Under this cap lie a regulator's lock nut and the end of its adjusting screw, which users should leave alone. Service staff must be able to lift it off and refit it.

Datum: the knob's flat top, z = 0.
- The knob is 45 mm across, with six lobes that have open cores in their tops.
- A web 3 mm thick lies inside it, its underside at z = -7.7. Two opposite windows in the web, 5.1 mm wide, run from radius 11.4 to 13.5.
- The 8 mm screw may end up to 1.5 mm above the knob's top.
- A metal neck can rise to z = -9.5 below the web.
- A screwdriver notch in the knob's rim reaches 1.5 mm under the cap.
- Indoors; 3,000 a year.

A snap fit needs no screws and comes off at the notch. I mould the cap in ABS, the knob's plastic, in the knob's own six-lobed outline, so it covers the open cores.

The rim is 1.3 mm thick at the lobes' tips and 1.9 mm between them, and the top rises as a shallow cone to 3.2 mm. Under it a recess 20 mm wide and 1.8 mm deep clears the screw's end, with 1.4 mm of roof left.

Two hooks, 5 mm wide and 1.1 mm thick at the root, pass through the windows. Their 0.5 mm barbs catch under the web. Bending 0.5 mm over 7.7 mm strains the root by 1.5 x 1.1 x 0.5 / 7.7² = 1.4 %, which ABS takes repeatedly. The barbs' backs slope at 45°, so prising pushes the hooks inward and does not break them.

The hooks end at z = -9.2, which is 0.3 mm short of the neck.

CAD program (CadQuery, mm):

```python
"""Knob cap."""

import math
import cadquery as cq

DRAFT = 1
TRAVEL = 5
BONNET_Z = 12
BONNET_H = 58
KNOB_Z = 51
KNOB_H = 33.5
KNOB_D = 45
KNOB_SKIRT = 36
LOBES = 6
LOBE_AT = 8.5
LOBE_TIP = 8.5
LOBE_ROOT = 13
KNOB_INSERT_Z = BONNET_Z + BONNET_H + TRAVEL
WEB_AT = KNOB_INSERT_Z - KNOB_Z + 1.8
CAP_RIM, CAP_H, CAP_ROOM = 1.2, 3.2, 20  # the recess is 1.8 deep, 0.3 more than the screw may stand above the knob
HOOK_AT, HOOK_W, HOOK_T, HOOK_L, BARB, BARB_L = 13.5, 5, 1.1, KNOB_H - WEB_AT, 0.5, 1.5


def half(section):
    """The half section between a profile and the Z axis."""
    points = [(0, section[0][1]), *section, (0, section[-1][1])]
    return cq.Workplane("XZ").polyline([(d / 2, z) for d, z in points]).close()


def tapers(d, height):
    """The diameter d after that height of moulding draft."""
    return d + 2 * height * math.tan(math.radians(DRAFT))


def polar(r, angle):
    """The point at that radius and angle."""
    return r * math.cos(angle), r * math.sin(angle)


def grip_outline():
    """The knob in plan, where it meets its cap."""
    reach = (KNOB_D - KNOB_SKIRT) / 2 + 1
    tip = KNOB_D / 2
    root = tapers(KNOB_SKIRT, KNOB_H - LOBE_AT) / 2 + 0.2
    # a lobe's flank leans by this angle and passes the axis at this distance
    lean = math.atan((LOBE_ROOT - LOBE_TIP) / 2 / reach)
    distance = LOBE_ROOT / 2 * math.cos(lean) + (KNOB_SKIRT / 2 - 1) * math.sin(lean)
    at_tip = math.asin(distance / tip) - lean
    at_root = math.asin(distance / root) - lean
    pitch = 2 * math.pi / LOBES

    grip = cq.Workplane("XY").moveTo(*polar(root, -at_root))
    for i in range(LOBES):
        a = i * pitch
        grip = (
            grip.lineTo(*polar(tip, a - at_tip))
            .threePointArc(polar(tip, a), polar(tip, a + at_tip))
            .lineTo(*polar(root, a + at_root))
            .threePointArc(polar(root, a + pitch / 2), polar(root, a + pitch - at_root))
        )
    return grip.close()


cap = (
    grip_outline()
    .extrude(CAP_H)
    .edges("|Z")
    .filter(lambda e: math.hypot(e.Center().x, e.Center().y) < KNOB_SKIRT / 2 + 1)
    .fillet(4)
    .edges("|Z")
    .filter(lambda e: math.hypot(e.Center().x, e.Center().y) > KNOB_D / 2 - 0.1)
    .fillet(1.2)
)
dome = half([(KNOB_D + 1, 0), (KNOB_D + 1, CAP_RIM), (CAP_ROOM + 2, CAP_H)]).revolve(360, (0, 0), (0, 1))
room = half([(CAP_ROOM, 0), (CAP_ROOM - 2, CAP_H - CAP_RIM - 0.2)]).revolve(360, (0, 0), (0, 1))
cap = cap.intersect(dome).cut(room)

hooks = (
    cq.Workplane("XY")
    .pushPoints([(HOOK_AT - HOOK_T / 2, 0), (-HOOK_AT + HOOK_T / 2, 0)])
    .rect(HOOK_T, HOOK_W)
    .extrude(-HOOK_L - BARB_L, taper=0.6 * DRAFT)
)
barb = [(-0.5, 0), (-0.5, -BARB_L), (-0.1, -BARB_L), (BARB, -BARB), (0, 0)]  # a back at 45° lets it be prised off
barbs = (
    cq.Workplane("XZ")
    .polyline([(HOOK_AT + x, -HOOK_L + z) for x, z in barb])
    .close()
    .extrude(HOOK_W / 2 - 0.2, both=True)
    .mirror("YZ", union=True)
)

result = cap.union(hooks).union(barbs)
```
